- Job: the pivot of a small lever in the cavity of a hand gauge. The lever swings about 11° each time a thumb button is pressed.
- Lever: 2.66 mm thick, 6 mm H8 hole, hub 10 mm across. It must swing freely but not tip.
- Frame: cast iron, 6.5 mm thick from the shelf under the lever to the gauge's outside. An M4 hole goes right through.
- The cavity's wall stands 4.5 mm from the pivot's axis, on one side. Up to 4 mm above the shelf it is cut back, which gives the lever's hub room to turn.
- The cover's spigot comes down to 5.4 mm above the shelf.
- Load: 16 N across the axis, at the lever.
- Coolant wets the outside and must not get in along this hole.
- A fitter must be able to take it out from inside the cavity.
- Needed: 1,500 a year.

A shoulder screw sets the lever's play by its own length, however hard it is tightened. The shoulder is 5.94 mm across and 3.0 mm long, which gives the 2.66 mm lever 0.34 mm of end play. It seats on the shelf, so the 16 N is carried close to the iron.

The head is 7.5 mm across: wide enough to hold the hub, and 0.8 mm clear of the cavity's wall. At 2 mm high its top lies 5.0 mm above the shelf, just under the cover's spigot. A 0.8 mm slot takes a screwdriver.

Below the shoulder, a 3 mm neck lets the thread run out and the shoulder seat fully. The M4 end stops 1 mm short of the outside, so nothing sticks out. Thread lock holds it and seals the hole. It is turned from free-cutting steel 11SMnPb30 and blackened.

The part in CadQuery (millimetres):

```python
"""Pivot screw."""

import cadquery as cq

SHELF_Z = -1.5
PIVOT_D = 6
PIVOT_PLAY = 0.06
PIVOT_HEAD_D = 7.5
PIVOT_HEAD_H = 2
PIVOT_M = 4
PIVOT_THREAD_L = 5.5
PIVOT_NECK_D = 3
PIVOT_NECK_L = 1.3
SLOT = 0.8


shoulder = -2 * SHELF_Z
screw = (
    cq.Workplane("XY")
    .circle((PIVOT_D - PIVOT_PLAY) / 2)
    .extrude(shoulder)
    .faces(">Z")
    .workplane()
    .circle(PIVOT_HEAD_D / 2)
    .extrude(PIVOT_HEAD_H)
    .faces("<Z")
    .workplane()
    .circle(PIVOT_NECK_D / 2)
    .extrude(PIVOT_NECK_L)
    .faces("<Z")
    .workplane()
    .circle(PIVOT_M / 2)
    .extrude(PIVOT_THREAD_L - PIVOT_NECK_L)
    .faces("<Z or >Z")
    .edges()
    .chamfer(0.4)
)

# A screwdriver's slot.
screw = screw.faces(">Z").workplane().rect(20, SLOT).cutBlind(-SLOT)

result = screw
```
